This is the rotating end of a gimbal's pan motor; the whole camera arm hangs from it. Heights run along the axis from the motor's mounting face.

- Steel ring round it: bore 31.5, outside 34.5, top edge at 13.5.
- Fourteen magnets inside that ring, each a 21° arc from radius 14.25 to 15.73, top ends at 11.9. They must be evenly spaced.
- Stator: 28 mm across. Coils reach 12.6 high between radii 8.3 and 12.6.
- Hollow shaft, 4.98 mm, ending at 14.6. Leads pass through its 4.1 mm bore.
- Wave washer, 5.1 × 6.5, which must bear on the cap at 11.5.
- Arm: a 2 mm plate lying at height 15, with an 8 mm hole and four 2.2 mm holes on a 12 mm circle, held by M2 × 5 screws.
- Load 3.2 N, torque up to 0.023 N m, -10 to 40 °C.
- Needed: 1,500 a year.

Shaft seat, washer face and ring fit must all run true, so the cap is turned and bored from 6061. The mill then adds the hollow, the pockets and the threads.

The skirt is 31.54 mm, 0.04 mm tight in the ring. Cooling by 30 °C takes 0.01 mm of that, so the press centres the ring and retaining compound holds it. Below the skirt, fourteen 2 mm deep pockets leave fingers that space the magnets and lead the ring on.

The shaft seat is 4.95 mm with a floor at 14.6, so the shaft's end sets how far the cap goes on and thus the washer's height. The hub is 16 mm across and 3.1 mm thick, just over the 3 mm of screw that comes through the arm. Outside the hub the cap is hollowed to 1.4 mm, which clears the tops of the coils by 1 mm; the hub's side clears their inner ends by 0.3 mm. A 7.94 mm spigot, 2 mm high, centres the arm and ends flush with it.

The model, in CadQuery:

```python
"""Yaw motor cap."""

import math
import cadquery as cq

M2 = 2
LEAD_IN, EDGE_BREAK = 0.3, 0.2


class LARGE:
    """A 12-slot, 14-pole outrunner. Heights run from the mounting face of its base."""
    d = 34.5  # outside
    ring_top = 13.5
    ring_t = 1.5  # wall of the flux ring
    hub_d = 16  # hub of the cap
    cap_edge = 0.3
    stator_d = 28
    yoke_d = 16
    magnet_top = 11.9  # the magnets stand on the cap's skirt here


MOTOR_L = 15
MOTOR_BOLT_CIRCLE = 12
POLES = 14
BOND = 0.02
MAGNET_ARC, MAGNET_PLAY = 21, 0.4  # degrees
COMB_H, SKIRT_GAP = 2, 0.4  # the fingers of the cap's skirt that space the magnets, and their distance from the stator
BELL_PRESS = 0.04  # of the skirt in the flux ring, which stops on the cap's rim; the press centres it and retaining compound holds it
CAP_UNDERSIDE, CAP_CEILING, CAP_NOSE_D = 11.9, 13.6, 7
PILOT_PLAY = 0.06
YAW_CAP_PILOT_H = 2
YAW_CAP_PILOT_D = 8
BEARING_BORE = 5
BEARING_W = 2.5
BEARING_Z = (1.1, 8.4)
WASHER_T = 0.2
WAVE_H = 0.4
WASHER_Z = BEARING_Z[1] + BEARING_W
CAP_NOSE_Z = WASHER_Z + WASHER_T + WAVE_H
SHAFT_D, SHAFT_PRESS = BEARING_BORE - BOND, 0.03  # ground: it passes through the bearings and is tight in the cap
SHAFT_BORE = 4.1
SHAFT_TOP = 14.6


def symmetric(half):
    """Corners of an outline that is symmetric about x, from those of one half."""
    return [*half, *((x, -y) for x, y in reversed(half))]


def skirt_bore(m):
    return m.stator_d + 2 * SKIRT_GAP


def cap_outline(m, pilot_h):
    """The turned outside of a bell's cap, from the tips of its comb, which lead it into the flux ring, to the outer face."""
    comb, skirt, pilot = m.d / 2 - m.ring_t - BOND, m.d / 2 - m.ring_t + BELL_PRESS / 2, (YAW_CAP_PILOT_D - PILOT_PLAY) / 2
    tip, top = m.magnet_top - COMB_H, MOTOR_L + pilot_h
    return [(comb - LEAD_IN, tip), (comb, tip + LEAD_IN), (comb, m.magnet_top - LEAD_IN), (skirt, m.magnet_top), (skirt, m.ring_top),
            (m.d / 2 - EDGE_BREAK, m.ring_top), (m.d / 2, m.ring_top + EDGE_BREAK), (m.d / 2, MOTOR_L - m.cap_edge), (m.d / 2 - m.cap_edge, MOTOR_L),
            (pilot, MOTOR_L), (pilot, top - LEAD_IN), (pilot - LEAD_IN, top)]


def cap_seat():
    """The nose on which the wave washer bears, and the shaft's seat down to its floor."""
    seat = (SHAFT_D - SHAFT_PRESS) / 2
    return [(CAP_NOSE_D / 2, CAP_NOSE_Z), (seat + EDGE_BREAK, CAP_NOSE_Z), (seat, CAP_NOSE_Z + EDGE_BREAK), (seat, SHAFT_TOP), (SHAFT_BORE / 2, SHAFT_TOP)]


m = LARGE
pilot_h = YAW_CAP_PILOT_H

tip, top, half = m.magnet_top - COMB_H, MOTOR_L + pilot_h, (MAGNET_ARC + MAGNET_PLAY) / 2
mouth = [(SHAFT_BORE / 2, top - EDGE_BREAK), (SHAFT_BORE / 2 + EDGE_BREAK, top)]
inside = [(skirt_bore(m) / 2, tip), (skirt_bore(m) / 2, CAP_UNDERSIDE), (CAP_NOSE_D / 2, CAP_UNDERSIDE), *cap_seat(), *mouth]

cap = (
    cq.Workplane("XZ")
    .polyline([*reversed(inside), *cap_outline(m, pilot_h)])
    .close()
    .revolve(360, (0, 0, 0), (0, 1, 0))
)

# room for the ends of the coils
coil_room = (
    cq.Workplane("XY", origin=(0, 0, CAP_UNDERSIDE))
    .circle(skirt_bore(m) / 2)
    .circle(m.hub_d / 2)
    .extrude(CAP_CEILING - CAP_UNDERSIDE)
)

# a pocket for each magnet
pocket = (
    cq.Workplane("XY", origin=(0, 0, tip))
    .polyline(symmetric([(r, -r * math.tan(math.radians(half))) for r in (m.yoke_d / 2, m.d / 2)]))
    .close()
    .extrude(COMB_H)
    .val()
)
pockets = (
    cq.Workplane("XY")
    .polarArray(0, MAGNET_ARC / 2, 360, POLES)
    .eachpoint(lambda loc: pocket.moved(loc))
)

motor_holes = (
    cq.Workplane("XY")
    .polarArray(MOTOR_BOLT_CIRCLE / 2, 45, 360, 4)
    .circle(M2 / 2)
    .extrude(top)
)

result = cap.cut(coil_room).cut(pockets).cut(motor_holes)
```
